Our drone's nylon blades are too thick to mould soundly in one shot. Design the core that the outer nylon is moulded over, leaving about 5 mm of it at most on any face. The outer nylon carries the load.

The blade turns clockwise from above. Its sections, as radius / chord / pitch angle / thickness (mm, degrees):
72/41/0/13.4, 88/43/3/13.4, 112/52/12/13.4, 150/72/18/13, 205/84/18/12.5, 290/82/15.5/11, 400/73/11.5/9, 520/62/8.8/6.8, 620/51/7.4/4.9, 711/34/6.5/2.4.
Each is thickest at 22 % of the chord. Camber is 5.5 %, fading to none at zero pitch.

The root eye is centred at radius 47, 14 mm thick and 42 mm wide, with a 12.2 mm bore. Its heel lies 21 mm behind the centre and touches nothing. The core must stay put while the outer nylon flows in. 12,000 a year.

The core has to thin the outer shot and then become part of the blade, so it is the same glass-filled nylon, PA6-GF30, injection-moulded.

It follows the blade's camber and twist at 37 % of the thickness. Where the blade is 13.4 mm thick, the core is 5 mm and leaves 4.2 mm on each face. It starts 3 mm behind the leading edge and stops at radius 620, where the blade is under 5 mm thick anyway.

Molten nylon would push a loose core aside. An 18 mm boss round the bore reaches both faces of the eye, and three pairs of pips at radii of about 200, 395 and 615 reach the blade's surfaces, so the second mould grips it all along.

A tab 7.4 mm wide runs out to the heel. The core's gate sits there, on a free face, and leaves no stub between the two shots.

The part in CadQuery (millimetres):

```python
"""Blade spar CW. The origin is the middle of the eye, at radius 47 from the rotor's axis; x runs out along the blade, z up."""

import math
import cadquery as cq

PROP_R = 711
BLADE_PIVOT = 47
BLADE_ROOT = 14
BLADE_EYE = 21
SLEEVE_D = 12
BLADE = [(72, 41, 0, 13.4), (88, 43, 3, 13.4), (112, 52, 12, 13.4), (150, 72, 18, 13), (205, 84, 18, 12.5), (290, 82, 15.5, 11),
         (400, 73, 11.5, 9), (520, 62, 8.8, 6.8), (620, 51, 7.4, 4.9), (680, 43, 6.8, 3.5), (PROP_R, 34, 6.5, 2.4)]  # radius, chord, angle, thickness
THICK_FORWARD = 0.8  # thickest at 22 % of the chord: no flutter under 3,300 rpm, nor under 2,750 when warm and damp
SPAR_NOSE, SPAR_SHARE, SPAR_ENDS = 3, 0.37, (0.82, 0.82, 0.82, 0.82, 0.8, 0.78, 0.7, 0.58, 0.4)  # behind the leading edge; share of the thickness, and of the chord
SPAR_EYE = BLADE_EYE - 2.4
SPAR_TAB_Y, SPAR_TAB_W, SPAR_TAB_H = 3.5, 7.4, 4.6  # carries the spar's gate out to the heel, a free face
SPAR = [(r, chord, angle, SPAR_SHARE * thick, SPAR_NOSE / chord, end) for (r, chord, angle, thick), end in zip(BLADE, SPAR_ENDS)]
CAMBER = 0.055  # a propeller of two blades lifts 25 kgf at 1,700 rpm and 53 kgf at 2,470


def sin(angle):
    return math.sin(math.radians(angle))


def cos(angle):
    return math.cos(math.radians(angle))


def tan(angle):
    return math.tan(math.radians(angle))


def eye(x_end, half, corner, height):
    """A plate round the eye, with a draft of 1 degree up and down from its middle."""
    outline = (
        cq.Sketch()
        .polygon([(x_end, half), (-half, half), (-half, -half), (x_end, -half), (x_end, half)])
        .vertices("<X")
        .fillet(corner)
    )
    return cq.Workplane("XY").placeSketch(outline).extrude(height / 2, both=True, taper=1)


def turned(profile):
    """A revolve of (radius, z) about z."""
    return cq.Workplane("XZ").polyline(profile).close().revolve(360, (0, 0, 0), (0, 1, 0))


def blade_point(station, along, side):
    """A point of the cambered section: along runs from the leading edge (0) to the trailing edge (1), side from under (-1) to over (1)."""
    radius, chord, angle, thick, start, end = (*station, 0, 1)[:6]
    x = along ** THICK_FORWARD
    half = 0.4 + 5 * (thick - 0.8) * (0.2969 * x ** 0.5 - 0.126 * x - 0.3516 * x ** 2 + 0.2843 * x ** 3 - 0.1036 * x ** 4)
    at = start + (end - start) * along
    u, v = chord * (0.5 - at), min(angle / 6, 1) * 4 * CAMBER * chord * at * (1 - at) + side * half
    return cq.Vector(radius - BLADE_PIVOT, u * cos(angle) - v * sin(angle), u * sin(angle) + v * cos(angle))


BLADE_CHORD = (0, 0.03, 0.11, 0.25, 0.45, 0.7, 1)


def blade_curve(station, side):
    return cq.Edge.makeSpline([blade_point(station, a, side) for a in BLADE_CHORD], parameters=[a ** 0.75 for a in BLADE_CHORD])


def blade_section(station):
    over, under = blade_curve(station, 1), blade_curve(station, -1)
    return cq.Wire.assembleEdges([
        over,
        cq.Edge.makeLine(over.endPoint(), under.endPoint()),
        under,
        cq.Edge.makeLine(under.startPoint(), over.startPoint()),
    ])


def whole_blade():
    blade = cq.Workplane(obj=cq.Solid.makeLoft([blade_section(station) for station in BLADE]))
    return (
        blade
        .union(eye(30, BLADE_EYE, 17, BLADE_ROOT))
        .cut(cq.Workplane("XY").cylinder(BLADE_ROOT, SLEEVE_D / 2 + 0.1))
    )


def spar_room():
    """The eye and three pairs of pips hold the spar in the blade's mould."""
    pip = turned([(0, BLADE_ROOT), (1.5, BLADE_ROOT), (2, 0), (1.5, -BLADE_ROOT), (0, -BLADE_ROOT)])
    tab = (
        cq.Workplane("XY")
        .center((1 - BLADE_EYE - SPAR_EYE) / 2, SPAR_TAB_Y)
        .rect(BLADE_EYE - SPAR_EYE + 3, SPAR_TAB_W)
        .extrude(SPAR_TAB_H / 2, both=True, taper=3)
    )
    boss_end = 9 - BLADE_ROOT * tan(1)
    boss = turned([(0, BLADE_ROOT), (boss_end, BLADE_ROOT), (9, 0), (boss_end, -BLADE_ROOT), (0, -BLADE_ROOT)])

    spar = (
        cq.Workplane(obj=cq.Solid.makeLoft([blade_section(station) for station in SPAR], True))
        .union(eye(28, SPAR_EYE, 15, 5.2))
        .union(tab)
        .union(boss)
    )
    for station in SPAR[4::2]:
        spar = spar.union(pip.translate(blade_point(station, 0.3, 0) - cq.Vector(5, 0, 0)))
    return spar


def make_blade_spar_ccw():
    return spar_room().intersect(whole_blade())


result = make_blade_spar_ccw().mirror("XZ")
```
